One carriage of a linear axis has to trip slot-type light sensors as it passes them; 300 a year. On the carriage's side face are two M2.5 threads, 10 mm apart on a level line. The sensors' slots are 5 mm wide, centred 0.5 mm outside that face, and reach from 7.6 to 16.6 mm below the line. A grease nipple 6.4 mm across its corners sits on the same line, 12.5 mm to one side of the middle, and a cover's edge is 3.9 mm above the line.

A flat plate is enough, because the slots are centred just outside the face it screws to. In 1 mm sheet it runs in the middle of the slot with 2 mm free on each side, and no bend has to be held to size.

It hangs 14.8 below its screws. That covers 7.2 of the slot's depth and leaves 1.8 to the bottom. Upward it stops 0.7 short of the cover. A width of 16 leaves 1.3 to the nipple.

I laser-cut it from 304 stainless, which is opaque and needs no coating, and tumble it to take off the burr. The 1 mm corner radii keep it from catching a sleeve. Two M2.5 screws in 2.9 holes keep it from turning.

The model, in CadQuery:

```python
"""Flag. Lies flat; y = 0 is the line of its screws."""

import cadquery as cq

CLEAR = {2.5: 2.9, 3: 3.4, 4: 4.5, 5: 5.5}
SIDE_Z = 67.3
FLAG_SCREWS = (-5, 5)
FLAG_W, FLAG_Z, FLAG_T, FLAG_R = 16, (52.5, 70.5), 1, 1

flag = (
    cq.Workplane("XY")
    .center(0, sum(FLAG_Z) / 2 - SIDE_Z)
    .rect(FLAG_W, FLAG_Z[1] - FLAG_Z[0])
    .extrude(FLAG_T)
    .edges("|Z")
    .fillet(FLAG_R)
    .faces(">Z")
    .workplane(origin=(0, 0, FLAG_T))
    .pushPoints([(x, 0) for x in FLAG_SCREWS])
    .hole(CLEAR[2.5])
)

result = flag
```
